This cover holds the outer rings of a milling spindle's front bearings, seals the nose without rubbing and shares out coolant and seal air. Taking the bearing seat's front face as datum, the 68 mm outer ring lies 2 mm behind it in the seat's bore, a 52 mm nut hub turns through the cover at up to 42,000 rpm, and the nut's 76 mm rim begins 10.5 mm in front; the seat offers coolant at 5 bar (5.2 mm hole, 106 mm circle, 232.5°), seal air (3 mm, 77 mm circle, 11.25°), an oil drain at the bottom (5.2 mm, 77 mm circle, 180°) and eight M4 threads on an 85 mm circle, the first at 22.5°. Angles run clockwise from the top, seen from the front. O-rings in the seat's face seal the coolant and seal air holes against the cover, which must also close an oil-air hole there (3 mm, 77 mm circle, 315°) on an O-ring of its own. In front lies a nozzle ring, 118 mm across like the seat, with a 77 mm bore and six 4 mm feeds on a 104 mm circle, all of it in cutting-fluid spray, and 300 covers are needed yearly.

Nothing may rub at 42,000 rpm, so the seal is a gap: a 52.6 mm bore, 9 mm long, runs 0.3 mm clear of the hub. Seal air spreads round a 3 mm channel that opens inside the nozzle ring, and blows the gap clear.

The rear spigot stands nominally 2.02 mm proud. Bearing widths vary by more than 0.1 mm, so it is left long and then ground to the measured depth of the outer ring plus 0.02 mm. It reaches the outer ring 0.02 mm before the cover seats, so the screws clamp the bearings.

One drilling must feed six nozzles. A ring channel 3 mm wide and 4 mm deep offers 24 mm² by its two ways round, against 21 mm² in the supply. O-ring grooves 1.15 mm deep on both sides squeeze a 1.5 mm cord by 0.35 mm, and the screw holes lie inside them, out of the coolant.

Behind the gap a 63 mm recess catches spent oil, and a 5 mm slot at the bottom leads it to the drain. The cover is turned from 42CrMo4, milled, drilled and nickel-plated.

CAD program (FreeCAD, mm):

```python
"""Front cover.

Built about z, which points to the rear from the cover's front face; the bearing seat's front face is at z = 10.
Angles run from x, which points up. X_COVER and X_FRONT_PAIR are measured from the nozzle ring's front face.
"""

import math

import FreeCAD as App
import Part
from FreeCAD import Vector

EDGE = 0.4  # chamfer on turned edges
FIT = 0.02
NIP = 0.02  # the spigot is ground to suit, to press on the outer ring before the cover seats


def evenly(count, first=0):
    return [first + 360 * k / count for k in range(count)]


def ring(radius, *angles):
    return [(radius * math.cos(math.radians(a)), radius * math.sin(math.radians(a))) for a in angles]


NOSE_D = 118
RING_L = 10
COVER_L = 10
X_COVER = RING_L
WALL_R, PASSAGE_D = 53, 5.2
SEAL_AIR = 11.25
EXHAUST = 180
COOLANT = 232.5
INNER_R, JET_FEED_D = 38.5, 3  # drillings beside the front bearings
RING_SCREWS = ring(42.5, *evenly(8, 22.5))  # M4, through nozzle ring and cover

FRONT_OD = 68
X_FRONT_PAIR = 22

NUT_HUB_D = 52
LABYRINTH_GAP = 0.6
NOZZLE_R = 52
COVER_RECESS = COVER_L - 1
CHANNEL_SEALS, CHANNEL_CORD, CHANNEL_SEAL_DEEP = (94, 111), 1.5, 1.15
CHANNELS = [(NOZZLE_R, 3, 4), (37, 3, 3)] + [((bore + CHANNEL_CORD) / 2, 2, CHANNEL_SEAL_DEEP) for bore in CHANNEL_SEALS]  # coolant, seal air, O-rings
DRAIN_SLOT_W, DRAIN_SLOT_FROM, DRAIN_SLOT_FLOOR = 5, 30, 7.5


def half_section():
    nose_r, spigot_r = NOSE_D / 2, (FRONT_OD - FIT) / 2
    hub_r, recess_r = (NUT_HUB_D + LABYRINTH_GAP) / 2, 63 / 2
    top = X_FRONT_PAIR - X_COVER + NIP
    outside = [
        (nose_r - 0.2, 0), (nose_r, 0.2),
        (nose_r, COVER_L - EDGE), (nose_r - EDGE, COVER_L),
        (spigot_r, COVER_L), (spigot_r, top - 0.3), (spigot_r - 0.3, top),
    ]
    inside = [
        (hub_r + EDGE, 0), (hub_r, EDGE),
        (hub_r, COVER_RECESS - EDGE), (hub_r + EDGE, COVER_RECESS),
        (recess_r, COVER_RECESS), (recess_r, top - 0.2), (recess_r + 0.2, top),
    ]
    points = [Vector(r, 0, z) for r, z in outside + inside[::-1]]
    return Part.Face(Part.makePolygon(points + points[:1]))


def drain_slot():
    r = DRAIN_SLOT_W / 2
    x0, x1, z = DRAIN_SLOT_FROM, INNER_R, DRAIN_SLOT_FLOOR
    a, b, c, d = Vector(x0, -r, z), Vector(x1, -r, z), Vector(x1, r, z), Vector(x0, r, z)
    profile = Part.Wire([
        Part.LineSegment(a, b).toShape(),
        Part.Arc(b, Vector(x1 + r, 0, z), c).toShape(),
        Part.LineSegment(c, d).toShape(),
        Part.Arc(d, Vector(x0 - r, 0, z), a).toShape(),
    ])
    slot = Part.Face(profile).extrude(Vector(0, 0, COVER_L))
    return slot.rotated(Vector(0, 0, 0), Vector(0, 0, 1), EXHAUST)


def point_length(d, angle=140):
    return d / 2 / math.tan(math.radians(angle / 2))


cover = half_section().revolve(Vector(0, 0, 0), Vector(0, 0, 1), 360)

for radius, width, depth in CHANNELS:
    channel = Part.makeCylinder(radius + width / 2, depth).cut(Part.makeCylinder(radius - width / 2, depth))
    cover = cover.cut(channel)

cover = cover.cut(drain_slot())  # spent oil runs out to the drain

# screw holes
for x, y in RING_SCREWS:
    cover = cover.cut(Part.makeCylinder(4.5 / 2, COVER_L, Vector(x, y, 0)))

# seal air
for x, y in ring(INNER_R, SEAL_AIR):
    cover = cover.cut(Part.makeCylinder(JET_FEED_D / 2, COVER_L, Vector(x, y, 0)))

# coolant passage, drilled from the rear into its channel
passage_depth = 7
for x, y in ring(WALL_R, COOLANT):
    floor = COVER_L - passage_depth
    tip = point_length(PASSAGE_D)
    cover = cover.cut(Part.makeCylinder(PASSAGE_D / 2, passage_depth, Vector(x, y, floor)))
    cover = cover.cut(Part.makeCone(0, PASSAGE_D / 2, tip, Vector(x, y, floor - tip)))

result = cover
Part.show(result)
```
